This lid closes the fan on top of a drone motor and spins with it at up to 3,600 rpm.

- Datum: the motor's rim face, z = 0, on the rotor axis.
- The rim is 104 mm across, with six M2.5 threads on a 94 mm circle, the first at 45 degrees and the rest 60 degrees apart.
- Radial vanes lie flush with the rim face, from 20 to 43.5 mm radius. They blow air outward through slots in the rim, below z = 0. It must not escape upward.
- A hub of 38 mm diameter stands up through the middle to z = 16, where the propeller sits.
- Rain, dust and spray fall on it, and it is hosed down.
- It must run true, as any imbalance shakes the arm.
- 900 are needed a year.

The lid must shut the fan's top, shed water and run true. A turned cone does all three, and 6061-T6 keeps the spinning mass low. At a 53 mm radius the rim moves at 20 m/s, which stresses it by only about 1 MPa, so handling sets the 2 mm wall.

The flat rim is 106 mm across and seats on the motor's rim, with six 2.9 mm holes for the screws. From 43 mm radius the cone rises to z = 12, which leaves 4 mm under the propeller's seat. The hole in the middle is 38.2 mm, so only 0.1 mm is left round the hub for air to leak through.

The hollow side is turned first. The cone is then turned in a step collet, which grips the thin rim without bending it. The holes are drilled in a jig, and the piece is tumbled and anodised.

The part in build123d (millimetres):

```python
"""Bell cover. The motor's rim face, z = 0 in the brief, lies at z = 56 here."""

import math
from build123d import *

CLEAR = {2.5: 2.9, 3: 3.4, 4: 4.5, 5: 5.5, 6: 6.6}
BELL_TOP = 56
HUB_D = 38
COVER_D, COVER_T, COVER_LAND_R, COVER_TOP, COVER_PCD = 106, 2, 43, 68, 94


def polar(r, angle):
    return r * math.cos(math.radians(angle)), r * math.sin(math.radians(angle))


def circle_of(r, count, start=0):
    return [polar(r, start + 360 * i / count) for i in range(count)]


def half_section(points):
    """Half of a round piece's section, from (radius, z) corners."""
    with BuildSketch(Plane.XZ) as section:
        with BuildLine():
            Polyline(*points, close=True)
        make_face()
    return section.sketch


COVER_SCREWS = circle_of(COVER_PCD / 2, 6, 45)
COVER_OUTSIDE = [(COVER_D / 2, BELL_TOP), (COVER_D / 2, BELL_TOP + COVER_T - 0.5), (COVER_D / 2 - 0.5, BELL_TOP + COVER_T), (COVER_LAND_R, BELL_TOP + COVER_T), (HUB_D / 2 + 3, COVER_TOP), (HUB_D / 2 + 0.1, COVER_TOP)]
COVER_INSIDE = [(HUB_D / 2 + 0.1, COVER_TOP - 1), (COVER_LAND_R - 0.5, BELL_TOP)]

with BuildPart() as cover:
    revolve(half_section(COVER_OUTSIDE + COVER_INSIDE), Axis.Z)
    with Locations(*COVER_SCREWS):
        Hole(CLEAR[2.5] / 2)

result = cover.part
```
